A soccer robot kicks with a swinging lever, and this part joins the toe plate to the lever's lower end. The lever's front face is 30 mm wide, with two M3 threads 11 mm above its end, 16 mm apart. The toe plate's front face lies in a plane that meets the lever's front face 2 mm below the lever's end and leans forward from it by 27 degrees; its two M3 threads, also 16 mm apart, are 13 mm down that slope. The ball pushes square on the toe plate, as far as 51 mm down the slope, with about 250 N at each kick, and may roll against the front of this part. Six are needed a year, and the angle must not change over a season.

What counts is that the angle stays. The ball's 250 N acts up to 53 mm from the lever's end, which makes 13 N m. On a strip 30 mm wide and 3 mm thick, with a section modulus of 45 mm³, that is about 290 MPa. Soft stainless would yield there. I use 420 sheet, which is cut, bent and countersunk while soft and then hardened and tempered, so it ends up with several times the strength it needs.

The strip is as wide as the lever. It has one bend of 27 degrees at 4.5 mm inside radius, with a leg of 23 mm up the lever and one of 22 mm down the toe. Both lie on the front of their neighbours, so the ball's push presses the strip against the lever's end.

All four holes are countersunk from the front, since the ball can touch this face. The bend lies between the two rows of holes, where the section is whole.

The model, in build123d:

```python
"""Kick foot. x across, y up the lever from its pivot, z forward from its front face. The lever's lower end is at y = -130."""

from math import hypot
from build123d import *

CLEAR = {2.5: 2.9, 3: 3.4, 4: 4.5, 5: 5.5}  # ISO 273 medium
SUNK_HEAD = 2.24  # ISO 10642: head over thread diameter
LEVER_W = 30
FOOT_T, FOOT_R, FOOT_START, FOOT_KNEE, FOOT_ANGLE, FOOT_L = 3, 4.5, 109, 132, 27, 22
FOOT_SCREW_AT, TOE_SCREW_AT, FOOT_SCREWS = 119, 13, (-8, 8)
DOWN = (Align.CENTER, Align.CENTER, Align.MAX)
Z = Vector(0, 0, 1)
TOE = Pos(0, -FOOT_KNEE) * Rot(-FOOT_ANGLE, 0, 0)  # on the underside of the foot's lower leg


def hole(d, depth):
    Cylinder(d / 2, depth, align=DOWN, mode=Mode.SUBTRACT)


def countersunk(d, depth):
    """For an ISO 10642 screw."""
    hole(CLEAR[d], depth)
    Cone(d / 2, SUNK_HEAD * d / 2, (SUNK_HEAD - 1) * d / 2, align=DOWN, mode=Mode.SUBTRACT)


def corners_at(sketch, *points):
    return [min(sketch.vertices(), key=lambda v: hypot(v.X - x, v.Y - y)) for x, y in points]


def folded(plane, points, thickness, radius):
    """The section of a bent sheet. The points run along one face; the metal lies to their left."""
    points = [Vector(p) for p in points]
    ways = [(b - a).normalized() for a, b in zip(points, points[1:])]
    lefts = [Z.cross(w) for w in ways]
    other = [p + (a + b) * (thickness / (1 + a.dot(b))) for p, a, b in zip(points, lefts[:1] + lefts, lefts + lefts[-1:])]
    with BuildSketch(plane) as section:
        Polygon(*points, *other[::-1], align=None)
        for p, q, a, b in zip(points[1:], other[1:], ways, ways[1:]):
            outer, inner = (p, q) if a.cross(b).Z > 0 else (q, p)
            fillet(corners_at(section, (outer.X, outer.Y)), radius + thickness)
            fillet(corners_at(section, (inner.X, inner.Y)), radius)
    return section.sketch


FOOT_HOLES = [leg * Pos(x, 0, FOOT_T) for leg in (Pos(0, -FOOT_SCREW_AT), TOE * Pos(0, -TOE_SCREW_AT)) for x in FOOT_SCREWS]

end = (TOE * Pos(0, -FOOT_L)).position
with BuildPart() as foot:
    extrude(folded(Plane.YZ, [(end.Y, end.Z), (-FOOT_KNEE, 0), (-FOOT_START, 0)], FOOT_T, FOOT_R), LEVER_W / 2, both=True)
    with Locations(*FOOT_HOLES):
        countersunk(3, FOOT_T)

result = foot.part
```
